In a bottle-filling nozzle, this pipe brings the liquid down and guides a valve sleeve that slides on it.

1. Datum: the axis of the nozzle's cross barrel, z = 0, downward negative.
2. The top enters a socket of 12.1 mm bore with its floor at z = -5 and its mouth at -10. The joint is permanent and tight.
3. A 6 mm air tube runs down the middle. Wine flows round it at 28 cm³/s.
4. The sleeve has a bush of 12.08 mm bore, which closes by 0.06 mm when pressed in. Below it sits a 12 x 1 O-ring in a groove of 13.65 mm diameter.
5. With the valve shut, that groove ends at z = -93.4. The sleeve rises 43 mm, and comes off downward for cleaning.
6. Wine, oil, spirits. 1200 a year.

The outside is a bearing and a sealing face over most of its length, so tube as drawn won't do. I turn it from thick 316 tube on a centre, which keeps it straight, and weld it into the socket.

The diameter is 11.94 mm, to give back the 0.06 the bush loses. Pressed in, the bush measures 12.02 mm, so it slides with 0.08 mm of clearance. The O-ring then has 0.855 mm of room for its 1 mm cord, a squeeze of 14%: enough to seal, and light to slide.

A 9 mm bore leaves 35 mm² round the air tube, so wine moves at 0.8 m/s, and the wall is still almost 1.5 mm.

The pipe ends at z = -101, which keeps about 6 mm of full diameter below the shut seal. The last 1.5 mm tapers at 15°, so the O-ring slides on after cleaning without being cut. Inside, the mouth opens to 9.6 mm.

CAD program (build123d, mm):

```python
"""Stem. Turned all over outside; its lower end leads the sleeve's O-ring on at 15 degrees."""

import math
from build123d import *

BARREL_SEAT = 5
STEM_D, STEM_BORE, STEM_END, STEM_LEAD, STEM_MOUTH = 12, 9, -101, 1.5, 9.6  # it ends inside the sleeve
SLEEVE_BUSH_PRESS = 0.06  # the bush's bore closes by as much when it is pressed in
STEM_FIT = STEM_D - SLEEVE_BUSH_PRESS
LEAD = 0.3  # lead-in of bores and shaft ends


def tan(angle):
    return math.tan(math.radians(angle))


def half_section(*corners):
    """Half of a round piece's section: corners (diameter, z), or (diameter, z, radius) where they are rounded."""
    with BuildSketch(Plane.XZ) as section:
        Polygon(*[(c[0] / 2, c[1]) for c in corners], align=None)
        for d, z, radius in [c for c in corners if len(c) == 3]:
            fillet(section.vertices().sort_by_distance((d / 2, z, 0))[0], radius)
    return section.sketch


with BuildPart() as stem:
    revolve(half_section((STEM_BORE, -BARREL_SEAT), (STEM_FIT - 2 * LEAD, -BARREL_SEAT), (STEM_FIT, -BARREL_SEAT - LEAD), (STEM_FIT, STEM_END + STEM_LEAD),
                         (STEM_FIT - 2 * STEM_LEAD * tan(15), STEM_END), (STEM_MOUTH, STEM_END), (STEM_BORE, STEM_END + (STEM_MOUTH - STEM_BORE) / 2 / tan(30))), Axis.Z)

result = stem.part
```
